The robot's main circuit board sits above a moving suspension arm and a caster that throws up dirt. It needs a carrier that also shields it from below.

Taking the board's centre as datum (x forward, y left):
- board: 104 × 124 mm, M3 holes at (±47, ±57), to stand 10 mm above its carrier;
- four pillars with M5 threads in their tops, all at one height: (−61, 29), (−36, −80), (93, −23) and (70, 80);
- the arm beneath swings up to within about 2.5 mm of the pillars' tops;
- a recovery screw at (37, −74), 15 mm across its corners, must stay reachable from above.

The board weighs little, but the robot crosses joints in the floor all day. We build 1,000 a year, one carrier in each.

With 2.5 mm above the arm, nothing may hang below the carrier: no folded edge and no screw heads. So it is a flat sheet of 2 mm 5052, laser-cut. The board stands on self-clinching standoffs pressed into four 4.2 mm holes, which end flush underneath.

The sheet is 108 × 128 mm under the board, 2 mm more than the board on every side, so it shields the whole of it from the caster's dirt. Its edge stays more than 2 mm clear of the recovery screw's head.

The pillars stand outside that rectangle at odd places, so four ears, each 18 mm wide with a round end, reach out to them. Each joins the sheet at its full 18 mm. The longest has its screw 39 mm outside the sheet's edge: if board and carrier weigh 0.3 kg and a joint in the floor shakes them at 10 g, a quarter of that is 7.4 N, and the root bends at 7.4 × 39 / 12 = 24 MPa, about a fifth of the fatigue strength of 5052-H32. Holes of 5.5 mm take the M5 screws, with 6 mm of metal round them.

The model, in CadQuery:

```python
"""Controller tray. Stands on four pillars above the right suspension arm, and shields the board from its caster.
X and Y are the robot's: the board's centre, the brief's datum, lies at (298, -214). Z = 0 is the sheet's underside, on the pillars' tops."""

import math
import cadquery as cq

SHEET = 2
CLINCH_HOLE = 4.2
CONTROLLER, CONTROLLER_SIZE = (298, -214), (104, 124)
TRAY_POSTS = [(237, -185), (262, -294), (391, -237), (368, -134)]


def polar(radius, angle, about=(0, 0)):
    return about[0] + radius * math.cos(math.radians(angle)), about[1] + radius * math.sin(math.radians(angle))


def corners(x, y, about=(0, 0)):
    return [(about[0] + i * x, about[1] + k * y) for i in (1, -1) for k in (1, -1)]


def board_holes(size, about=(0, 0)):
    return corners(size[0] / 2 - 5, size[1] / 2 - 5, about)


def tray(support, board, size, holes):
    plate = (
        cq.Workplane("XY")
        .box(size[0] + 4, size[1] + 4, SHEET, centered=(True, True, False))
        .edges("|Z")
        .fillet(5)
        .translate((board[0], board[1], 0))
        .union(support)
    )
    for places, d in (*holes, (board_holes(size, board), CLINCH_HOLE)):
        plate = plate.cut(cq.Workplane("XY").pushPoints(places).circle(d / 2).extrude(SHEET))
    return plate


ears = cq.Workplane("XY")
for post, angle in zip(TRAY_POSTS, (0, 90, 180, 230)):
    ear = cq.Workplane("XY").center(*polar(28, angle, post)).slot2D(2 * 28 + 18, 18, angle).extrude(SHEET)
    ears = ears.add(ear)
ears = ears.combine()

result = tray(ears, CONTROLLER, CONTROLLER_SIZE, [(TRAY_POSTS, 5.5)])
```
